Design the top cover of a cooling cabinet whose frame measures 900 mm wide and 1,150 deep. All services enter through it. Positions are to the right of the middle, then back from the frame's front face, in mm.

- Pipes pass through and are coupled underneath, so their end flanges must pass too: 106 mm flange at (-120, 600) and 119 mm flange at (300, 1042). Plain pipes: 88.9 mm at (-300, 600) and 114.3 mm at (-300, 380). They may be a few millimetres off.
- Cable glands at 100 back: M25 at -350 and -280 for the 400 V feeds, M12 at -200.
- The frame has M5 weld nuts at -300, 0 and 300, both 30 and 1,120 back.
- Rails support the edges, reaching 45 mm in from the frame's front and rear faces and 25 from its sides, and a rail 2 mm below the cover runs front to back near the middle.
- Removable; indoors; 300 a year.

With rails under every edge and another near the middle, the cover needs no folds of its own. I make it a flat 2 mm steel sheet, laser cut and powder coated. It measures 894 × 1,144 mm, 3 mm inside the frame all round, so it can't stand out over the sides.

Each pipe hole is about 12 mm larger than what must pass: 118 and 131 mm for the two flanges, 101 and 126 mm for the plain pipes. That gives some 6 mm all round for site pipes that are out of line, except behind the 119 mm flange. There the rear rail shows 2.5 mm inside the hole, so that pipe may sit at most 3.5 mm too far back.

The gland holes are 25.4 and 12.4 mm, close enough for the locknuts to seat.

The six screw holes are 8 mm for M5, because weld nuts wander. A flanged bolt head of nearly 12 mm still covers them. The tightest land is 8.5 mm, between the largest pipe hole and the rear screw behind it.

400 V cables pass through the cover, and its screws alone would leave it without a sure earth, as they sit on powder coat. So an M8 earth stud is welded on underneath at (160, 160), for a lead to the frame. It reaches 15 mm down, clear of the rails. Its thread and its 14 mm flange are masked before coating, so that the lead's lug seats on bare metal.

The part in FreeCAD (millimetres):

```python
"""Roof."""

import FreeCAD as App
import Part
from FreeCAD import Vector

WIDTH = 900
DEPTH = 1150
SHEET = 2
ROOF_INSET, ROOF_PLAY = 3, 12
ROOF_SCREW_X, ROOF_SCREW_Y, FEED_Y = (-300, 0, 300), 30, 100
GLAND_X = (-350, -280, -200, -10, 60, 130, 300)
GLAND_D = 25
DATA_GLAND_D = 12
GLAND_PLAY = 0.4
EARTH_AT = (160, 160)
EARTH_STUD = ((14, 2), (8, 15))  # flange and M8 thread: diameter, and reach below the sheet
PIPE = 88.9
SHELL = 139.7
BRANCH = 51
FLANGE = {BRANCH: 64, PIPE: 106, 101.6: 119, SHELL: 155}
FERRULE_L = 28
GASKET = 2
END = GASKET + FERRULE_L  # from a unit's face to the first weld of a spool
ELBOW = 90
FLEX_L = 110
RISER_X = 300
PUMP_X = (60, RISER_X)
PUMP_Y = 480
PUMP_INLET = 330
COOLANT_X = PUMP_X[0] - 2 * ELBOW
PLATES_D = 220
NOZZLE = 50
PLATES_Y = 880
NOZZLE_Y = PLATES_Y - PLATES_D / 2 - NOZZLE
RETURN_Y = PUMP_Y + PUMP_INLET + GASKET + FLEX_L + END + ELBOW
SUPPLY_Y = NOZZLE_Y - END - ELBOW
WATER_OUT_Y = 380
PORTS = {"supply": (COOLANT_X, SUPPLY_Y), "return": (RISER_X, RETURN_Y), "water in": (-RISER_X, SUPPLY_Y), "water out": (-RISER_X, WATER_OUT_Y)}
PORT_ENDS = {  # tube, and whether it is grooved (AWWA C606) or has an ISO 2852 ferrule: no site pipe fits another's port
    "Supply end": (PIPE, False), "Return end": (101.6, False), "Water inlet end": (PIPE, True), "Water outlet end": (114.3, True),
}
ROOF_SCREWS = [(x, y) for x in ROOF_SCREW_X for y in (ROOF_SCREW_Y, DEPTH - ROOF_SCREW_Y)]

roof = Part.makeBox(
    WIDTH - 2 * ROOF_INSET, DEPTH - 2 * ROOF_INSET, SHEET, Vector(ROOF_INSET - WIDTH / 2, ROOF_INSET, 0)
)
roof = roof.makeFillet(2, [e for e in roof.Edges if e.BoundBox.ZLength > SHEET / 2])

holes = []
for port, (d, grooved) in zip(PORTS.values(), PORT_ENDS.values()):
    port_d = round((d if grooved else FLANGE[d]) + ROOF_PLAY)
    holes.append(Part.makeCylinder(port_d / 2, SHEET, Vector(*port, 0)))
for x, d in zip(GLAND_X, (GLAND_D, GLAND_D, DATA_GLAND_D)):
    holes.append(Part.makeCylinder((d + GLAND_PLAY) / 2, SHEET, Vector(x, FEED_Y, 0)))
for x, y in ROOF_SCREWS:
    holes.append(Part.makeCylinder(4, SHEET, Vector(x, y, 0)))
roof = roof.cut(holes)

for d, reach in EARTH_STUD:  # welded on underneath, and masked from the powder
    roof = roof.fuse(Part.makeCylinder(d / 2, reach, Vector(*EARTH_AT, -reach)))

result = roof.removeSplitter()
Part.show(result)
```
